- Job: holds the motor socket and the sensor socket of a round drive at the wearer's knee.
- Angles are measured round the drive's axis, from the middle between its two mounting threads.
- The housing is 104 mm across; its M3 threads lie at −30 and +30 degrees.
- The cables come round the drive from opposite sides. One plugs in near −40 degrees, the other near 72 degrees, each along the rim and facing away from the other.
- Each socket has an M12 body, a 15 mm flange and a 14 mm nut. It arrives with its leads already fitted.
- Nothing but the plugs may stand more than 80 mm from the axis, as the knee swings past furniture.
- Width along the axis: 25 mm at most.
- Loads: hand plugging and light cables. Indoor use, eight a year.

Plugs that point outwards would stick far out from the knee, so the sockets must face along the rim. That suggests a band round the housing with an ear turned up at each end.

The band runs from −40 to 72 degrees at the housing's own 52 mm radius, so it lies flat on the metal and passes both M3 threads. The ears stand out radially to about 74.5 mm, inside the 80 mm allowed, with the socket's axis at 66 mm.

Each ear has a 12.2 mm seat, open at its tip. A socket with its leads attached drops in from outside and is clamped by its nut. In the 20 mm strip that leaves a prong of 3.9 mm on either side.

The strip is 5052, 1.52 mm thick, which rolls and takes the 2 mm inner bends well. It is cut flat, rolled, bent and only then drilled, so the screw holes match the housing.

The model, in build123d:

```python
"""Knee plug bracket."""

from math import cos, radians, sin
from build123d import *

STRIP = 1.52
THIN_R = 2  # inner bend radius
CLEAR = {2.5: 2.9, 3: 3.4, 4: 4.5, 5: 5.5, 6: 6.6, 8: 9}  # clearance holes, ISO 273
DRIVE_D = 104
BRACKET_ANGLE = 30
BRACKET_W = 20
SOCKET_D = 12
KNEE_BAND, EAR_L, SOCKET_R = (-40, 72), 19, 66  # degrees round the housing; ears


def polar(radius, angle):
    return Vector(radius * cos(radians(angle)), radius * sin(radians(angle)))


def radial(angle, radius, z):
    """A place on a drive's side, with z pointing out."""
    return Rot(0, 0, angle) * Pos(radius, 0, z) * Rot(0, 90, 0)


def walk(start, heading, steps, thickness):
    """Points and headings along the middle of a strip. A step is a length, or a bend (inner radius, angle to the left)."""
    poses = [(Vector(start), heading)]
    for step in steps:
        point, way = poses[-1]
        if isinstance(step, tuple):
            radius, hand = step[0] + thickness / 2, 90 if step[1] > 0 else -90
            poses.append((point + polar(radius, way + hand) + polar(radius, way + step[1] - hand), way + step[1]))
        else:
            poses.append((point + polar(step, way), way))
    return poses


def strip_section(start, heading, steps, thickness):
    """The edge view of a bent strip."""
    poses = walk(start, heading, steps, thickness)
    faces = [[point + polar(thickness / 2, way + hand) for point, way in poses] for hand in (90, -90)]
    with BuildSketch() as section:
        with BuildLine():
            for points in faces:
                for k, step in enumerate(steps):
                    if isinstance(step, tuple):
                        TangentArc(points[k], points[k + 1], tangent=polar(1, poses[k][1]))
                    else:
                        Line(points[k], points[k + 1])
            Line(faces[0][0], faces[1][0])
            Line(faces[0][-1], faces[1][-1])
        make_face()
    return section.sketch


def band_start(angle):
    return polar((DRIVE_D + STRIP) / 2, angle), angle + 90


def knee_bracket_path():
    """A band round the housing with an ear at each end."""
    tip, way = walk(band_start(KNEE_BAND[0])[0], KNEE_BAND[0] - 90, [(THIN_R, 90), EAR_L], STRIP)[-1]
    return tip, way + 180, [EAR_L, (THIN_R, -90), (DRIVE_D / 2, KNEE_BAND[1] - KNEE_BAND[0]), (THIN_R, -90), EAR_L], STRIP


def knee_sockets():
    """Outer faces of the two ears, with z toward the plug."""
    return [Rot(0, 0, angle) * Pos(SOCKET_R, hand * (THIN_R + STRIP), 0) * Rot(-90 * hand, 0, 0) for angle, hand in zip(KNEE_BAND, (-1, 1))]


path = knee_bracket_path()
sockets = knee_sockets()

with BuildPart() as bracket:
    extrude(strip_section(*path), BRACKET_W / 2, both=True)
    for socket in sockets:
        with BuildSketch(Plane(socket)):
            with Locations((BRACKET_W / 2, 0)):
                SlotCenterToCenter(BRACKET_W, SOCKET_D + 0.2)
        extrude(amount=-STRIP, mode=Mode.SUBTRACT)
    with Locations(*[radial(hand * BRACKET_ANGLE, DRIVE_D / 2, 0) for hand in (-1, 1)]):
        Hole(CLEAR[3] / 2, STRIP + 0.1)

result = bracket.part
```
